Each hand of our toy robot is a palm with four curled fingers, a separate thumb and a back plate. Design the palm. Heights are below the elbow's axis; x is measured from the wrist's axis toward the palm side.

The back plate meets the palm on the wrist's axis down to 50.5 mm. Below that the joint leans away from the palm by 0.2 mm per millimetre. The plate has a 4.8 mm spigot with a pilot hole at 63.8. Palm and plate together form the wrist. It turns in a 9.4 mm bore from 41.4 to 44.1 and must not pull out. A rubber ring, 7 mm bore and 1.5 mm cord, is to be squeezed to 1.2 mm there.

The thumb turns on a 2 × 12 mm pin, knurled at one end, across the palm at x = 8.4, height 57.3. Its eye is 6.9 mm wide and 5.6 mm across, and is cut back by 0.6 mm on one side for a rubber ring. That ring, 2 mm bore and 1 mm cord, is to be squeezed to about 0.7 mm, so that the thumb stays where it is set. The thumb needs a rest at x = 6.7 on both sides of the pin.

A cuff leaves 14.1 mm of radius down to 58. The hand carries no load. 120,000 a year.

One black ABS moulding makes palm, fingers, thumb lugs and half of the wrist. It is drawn toward the palm side, and a single side pin cores both lugs in line.

The half peg is 9.2 mm across, with a 13 mm flange above the bore. Its groove has a 7 mm floor, so the ring is squeezed to (9.4 − 7) / 2 = 1.2 mm.

At the pin the lugs are 2.5 mm thick and 7.1 mm apart. That leaves 0.1 mm on each side of the thumb's eye, and 0.1 + 0.6 = 0.7 mm for the squeezed ring. The lugs' 1.98 mm holes grip the pin. Between them a pad at x = 6.7 runs from 52.4 to 60.8 mm, so the thumb can rest on it on either side of the pin. A slot in the pad makes room for the eye.

The palm's wall is 1.6 mm. One screw goes in from the palm side, where the shut thumb covers its well. The fingers stand at 6.4 mm pitch and curl by 72°. Solid, they would be up to 5.5 mm thick, over three times the wall, and would show sink marks and cool slowly. So each finger is cored from the palm side and out through its tip, which draws with the palm and needs no slide. Its walls are about 1.5 to 2.2 mm, and 1 mm at the tip's rim. The ribs left between the fingers are 1 mm thick at their edges. Where they meet the fingers' backs the plastic is up to 2.7 mm thick, but a slight sink there falls in the groove between two fingers. The hollows can be seen from the palm side. The lugs stay within 12.6 mm of the wrist's axis, so the hand turns inside the cuff.

The model, in CadQuery:

```python
"""Palm. The origin is where the wrist's axis meets the elbow's; z points up, so heights below the elbow are negative, and the palm side is toward -x."""

import math
import cadquery as cq

FLANK_DRAFT, END_DRAFT = 0.035, 0.02  # slopes of the shells' flanks and ends
HAND = [(-69.3, 13.6, 7.5), (-67, 13.6, 8.3), (-61, 13.2, 8.3), (-55, 12.2, 7.4), (-50.5, 10.3, 6.4)]  # station, half width, depth of palm
HAND_RAKE = 0.2  # of the seam between palm and plate
HAND_CORNER, HAND_FULL = 0.35, 0.64  # how far the section's corners are cut, and how full its curve is
WALL = 1.6
CLEAR_D, WELL_D = 2.5, 5.2
WELL_POST_D = 7.9
SPIGOT_D, SPIGOT_L, SEAT = 4.8, 1.2, 1.8
FINGER_PITCH, FINGER_T, CURL_R, CURL, PALM_END = 6.4, 5.4, 6.6, 72, -71.2
FINGER_CORE, EDGE_INSET = [(-0.5, 2.95), (3.7, 0.9)], 1  # a finger's hollow: depth from its palm side and half width; how far it keeps in at the hand's edges
THUMB_AT = (-8.4, -57.3)
THUMB_EYE_D = 5.6
THUMB_EYE_W = 6.9
THUMB_PAD_X, THUMB_PAD, THUMB_SLOT, LUG_T = -6.7, (-60.8, -52.4), (-59.8, -54.8), 2.6  # on the palm: face and length of the pad that stops it both ways, the slot, the lugs
LUG_BORE = 1.98
WRIST_D = 9.2
WRIST_RING_D = 7
WRIST_FLANGE_D = 13
WRIST_RIB = (-44.1, -41.4)
HAND_SCREW = (0, -63.8)

TOP = HAND[-1][0]
LUG_Y = THUMB_EYE_W / 2 + 0.05
CURL_AT = (TOP - PALM_END) * HAND_RAKE - CURL_R, PALM_END


def flowing(rows, step=0.2):
    """Close rows on curves that pass through the given ones and never overshoot them."""
    rates = [[(v - u) / (b[0] - a[0]) for u, v in zip(a, b)] for a, b in zip(rows, rows[1:])]
    inner = [[2 * p * q / (p + q) if p * q > 0 else 0 for p, q in zip(a, b)] for a, b in zip(rates, rates[1:])]
    slopes, out = [rates[0], *inner, rates[-1]], []
    for a, b, p, q in zip(rows, rows[1:], slopes, slopes[1:]):
        h = b[0] - a[0]
        count = max(round(h / step), 2)
        for t in (i / count for i in range(count)):
            out.append([(1 + 2 * t) * (1 - t) ** 2 * u + t * (1 - t) ** 2 * h * m + t * t * (3 - 2 * t) * v + t * t * (t - 1) * h * n for u, v, m, n in zip(a, b, p, q)])
    return out + [list(rows[-1])]


def hollowed(rows, wall):
    """The rows of the room inside: it stops short of the closed ends."""
    out = []
    for k, row in enumerate(rows):
        if row[0] < rows[0][0] + wall or row[0] > rows[-1][0] - wall:
            continue
        near = [(r, math.sqrt(wall ** 2 - (r[0] - row[0]) ** 2)) for r in rows[max(k - 20, 0):k + 21] if abs(r[0] - row[0]) < wall]
        half, top = min(r[1] - w for r, w in near), min(r[2] - w for r, w in near)
        if half > 1 and top > 1:
            out.append([row[0], half, top])
    return out


def spaced(rows, pitch):
    """Rows at even distances along the surface."""
    run = [0]
    for a, b in zip(rows, rows[1:]):
        run.append(run[-1] + math.hypot(b[0] - a[0], max(abs(b[i] - a[i]) for i in (1, 2))))
    count, out = max(round(run[-1] / pitch), 5), []
    for s in (run[-1] * i / count for i in range(count + 1)):
        k = min(sum(r <= s for r in run), len(rows) - 1)
        t = (s - run[k - 1]) / (run[k] - run[k - 1])
        out.append([u + (v - u) * t for u, v in zip(rows[k - 1], rows[k])])
    return out


def arch(row, spot, lean, foot):
    """The curve of one half section; its flanks lean in for draft and start at the height foot."""
    _, half, top = row
    shoulder, flat = top * (1 - HAND_CORNER), half * (1 - HAND_CORNER)
    corners = [(-half, shoulder), (-flat, top), (flat, top), (half, shoulder)]
    between = [(-half, foot), *(((a[0] + b[0]) / 2, (a[1] + b[1]) / 2) for a, b in zip(corners, corners[1:])), (half, foot)]
    poles = [(m[0] + (c[0] - m[0]) * HAND_FULL, m[1] + (c[1] - m[1]) * HAND_FULL) for k, c in enumerate(corners) for m in between[k:k + 2]]
    narrowing = min(lean / half, 0.4 / top)
    p = [spot(u * (1 - narrowing * h), h) for u, h in (between[0], *poles, between[-1])]
    # the curve passes midway between the poles of neighbouring corners
    points = [p[0], *((p[k] + p[k + 1]) * 0.5 for k in (2, 4, 6)), p[9]]
    tangents = [(p[1] - p[0]) * 3, *((p[k + 1] - p[k]) * 1.5 for k in (2, 4, 6)), (p[9] - p[8]) * 3]
    return cq.Edge.makeSpline(points, tangents=tangents, parameters=[0, 1, 2, 3, 4], scale=False)


def sculpted(rows, wall=0.0, pitch=2, foot=0.4):
    """A smooth body through rows, drafted from the seam and reaching a little past it. With wall: the room inside."""
    fine = flowing(rows)
    rows = spaced(hollowed(fine, wall) if wall else fine, pitch)
    first, last, wires = rows[0][0], rows[-1][0], []
    for k, row in enumerate(rows):
        a, b = rows[max(k - 1, 0)], rows[min(k + 1, len(rows) - 1)]
        steep = min(math.hypot(1, abs(b[1] - a[1]) / (b[0] - a[0])), 3)
        share = (row[0] - first) / (last - first)
        tilt = END_DRAFT * (1 - 2 * share)

        def spot(u, h):
            return cq.Vector((TOP - row[0]) * HAND_RAKE - h, u, row[0] + tilt * h)

        curve = arch(row, spot, FLANK_DRAFT * steep, -foot - wall / 4)
        wires.append(cq.Wire.assembleEdges([curve, cq.Edge.makeLine(curve.endPoint(), curve.startPoint())]))
    return cq.Workplane(obj=cq.Solid.makeLoft(wires))


def block(start, end, y, z, draft):
    """A block along x from start to end; with draft it widens on its way."""
    by = abs(end - start) * math.tan(math.radians(draft))
    width, height = y[1] - y[0], z[1] - z[0]
    return (
        cq.Workplane("YZ", origin=(start, sum(y) / 2, sum(z) / 2))
        .rect(width, height)
        .workplane(offset=end - start)
        .rect(width + 2 * by, height + 2 * by)
        .loft(ruled=True)
    )


def screw_pin(start, end, d, draft=0.55):
    """A round bar on the screw's axis, d across at start, that widens on its way; start and end are measured from the seam."""
    seam, length = (TOP - HAND_SCREW[1]) * HAND_RAKE, abs(end - start)
    far = d / 2 + length * math.tan(math.radians(draft))
    return cq.Solid.makeCone(d / 2, far, length, cq.Vector(seam + start, *HAND_SCREW), cq.Vector(math.copysign(1, end - start), 0, 0))


def hand_half(rows):
    """Palm, with its half of the wrist."""
    low, high = WRIST_RIB
    r, ring, flange, middle = WRIST_D / 2, WRIST_RING_D / 2, WRIST_FLANGE_D / 2, sum(WRIST_RIB) / 2
    wrist = (
        cq.Workplane("XZ")
        .polyline([
            (0, high + 2.1), (flange, high + 1.75), (flange, high + 0.35), (r, high + 0.25),
            (r, middle + 1.06), (ring, middle + 1), (ring, middle - 1), (r, middle - 1.06),
            (r, low - 0.25), (r + 1, low - 0.31), (r + 1, TOP - 1), (0, TOP - 1),
        ])
        .close()
        .revolve(360, (0, 0, 0), (0, 1, 0))
    )
    pad = block(THUMB_PAD_X, THUMB_PAD_X + 2, (-LUG_Y - LUG_T, LUG_Y + LUG_T), THUMB_PAD, 3)

    # the room inside, less the post that stands in it
    bore = cq.Workplane("XY", origin=(0, 0, TOP - 3)).circle((WRIST_RING_D - 2.8) / 2).extrude(high + 3 - (TOP - 3))
    room = sculpted(rows, WALL).union(bore).cut(cq.Workplane(obj=screw_pin(2, -45, WELL_POST_D)))

    beyond_seam = (
        cq.Workplane("XZ")
        .polyline([(0, 0), (0, TOP), (40 * HAND_RAKE, TOP - 40), (30, TOP - 40), (30, 0)])
        .close()
        .extrude(20, both=True)
    )

    # spigot's seat, screw head's well and clearance hole
    tip, seam = -SPIGOT_L, (TOP - HAND_SCREW[1]) * HAND_RAKE
    clearance = cq.Workplane("YZ", origin=(seam + tip - SEAT - 0.5, *HAND_SCREW)).circle(CLEAR_D / 2).extrude(SEAT + 1)
    return (
        sculpted(rows)
        .union(wrist)
        .union(pad)
        .cut(room)
        .cut(beyond_seam)
        .cut(cq.Workplane(obj=screw_pin(tip, 1, SPIGOT_D + 0.15)))
        .cut(cq.Workplane(obj=screw_pin(tip - SEAT, -50, WELL_D)))
        .cut(clearance)
    )


def curled(angle, beyond_curl, y, h):
    """A point at an angle of the fingers' curl, h out from their palm side."""
    (x, z), a = CURL_AT, math.radians(angle)
    return cq.Vector(x + (CURL_R + h) * math.cos(a) - beyond_curl * math.sin(a), y, z - (CURL_R + h) * math.sin(a) - beyond_curl * math.cos(a))


def finger_section(angle, beyond_curl=0.0, less=0.0):
    """Four fingers side by side, at an angle of their curl."""
    def spot(y, h):
        return curled(angle, beyond_curl, y, h)

    feet = [spot(k * FINGER_PITCH - less * k / 2 * (abs(k) == 2), less / 2 if abs(k) == 2 else FINGER_T / 2 - less) for k in range(-2, 3)]
    arcs = []
    for k in range(4):
        crown = [spot((k - 1.5) * FINGER_PITCH + s * (FINGER_PITCH / 2 - 0.7 - less), 1.2 * (FINGER_T - less)) for s in (-1, 1)]
        arcs.append(cq.Edge.makeBezier([feet[k], *crown, feet[k + 1]]))
    return cq.Wire.assembleEdges([*arcs, cq.Edge.makeLine(feet[-1], feet[0])])


def finger_core(k):
    """The hollow of one finger. It is open toward the palm side and at the tip, and narrows with depth, so that it draws with the palm."""
    middle = (k - 1.5) * FINGER_PITCH
    (h0, half0), (h1, half1) = FINGER_CORE
    slope = (half0 - half1) / (h1 - h0)

    def section(angle, beyond_curl=0.0, less=0.0):
        inward = less * math.hypot(1, slope)
        sides = [(h0 + less, half0 - less * slope - inward), (h1 - less, half1 + less * slope - inward)]
        low = [(middle - half + EDGE_INSET * (k == 0), h) for h, half in sides]
        high = [(middle + half - EDGE_INSET * (k == 3), h) for h, half in sides]
        return cq.Wire.makePolygon([curled(angle, beyond_curl, y, h) for y, h in [*low, *high[::-1]]], close=True)

    sections = [section(2), *(section(CURL * j / 4) for j in range(1, 5)), section(CURL, 4.5, 0.5)]
    return cq.Workplane(obj=cq.Solid.makeLoft(sections, True))


def fingers():
    root = HAND[0][0] - 0.45 - PALM_END  # of the fingers, on the palm's seam
    a = math.radians(2)
    knuckles = finger_section(2).moved(cq.Location(cq.Vector(-root * HAND_RAKE + CURL_R * (1 - math.cos(a)), 0, root + CURL_R * math.sin(a))))
    sections = [knuckles, *(finger_section(CURL * k / 4) for k in range(5)), finger_section(CURL, 2.5), finger_section(CURL, 3.5, 0.9)]
    return cq.Workplane(obj=cq.Solid.makeLoft(sections, True))


def thumb_lug(s):
    """The lug on one side of the thumb's eye, without its hole."""
    (x, z), r = THUMB_AT, THUMB_EYE_D / 2
    drafted = block(THUMB_PAD_X + 1, x - r, sorted((s * (LUG_Y + 0.02), s * (LUG_Y + LUG_T - 0.02))), (z - 5, z + 5), -0.6)
    return (
        cq.Workplane("XZ", origin=(0, s * LUG_Y, 0))
        .polyline([
            (THUMB_PAD_X + 0.5, z - r - 0.5), (x - r + 0.2, z - r + 0.1),
            (x - r + 0.2, z + r - 0.1), (THUMB_PAD_X + 0.5, z + r + 0.5),
        ])
        .close()
        .extrude(-s * LUG_T)
        .edges("|Y and <X")
        .fillet(2.4)
        .intersect(drafted)
    )


def palm():
    """Without the holes in its lugs."""
    part = hand_half([(PALM_END, *HAND[0][1:]), *HAND[1:]]).union(fingers())
    for k in range(4):
        part = part.cut(finger_core(k))
    for s in (-1, 1):
        part = part.union(thumb_lug(s))
    return part.cut(block(-3.5, THUMB_PAD_X - 0.1, (0.06 - LUG_Y, LUG_Y - 0.06), THUMB_SLOT, 0.55))


def lug_core():
    start = LUG_Y + LUG_T + 1
    return cq.Workplane("XZ", origin=(THUMB_AT[0], start, THUMB_AT[1])).circle(LUG_BORE / 2).extrude(start + 32)


result = palm().cut(lug_core())
```
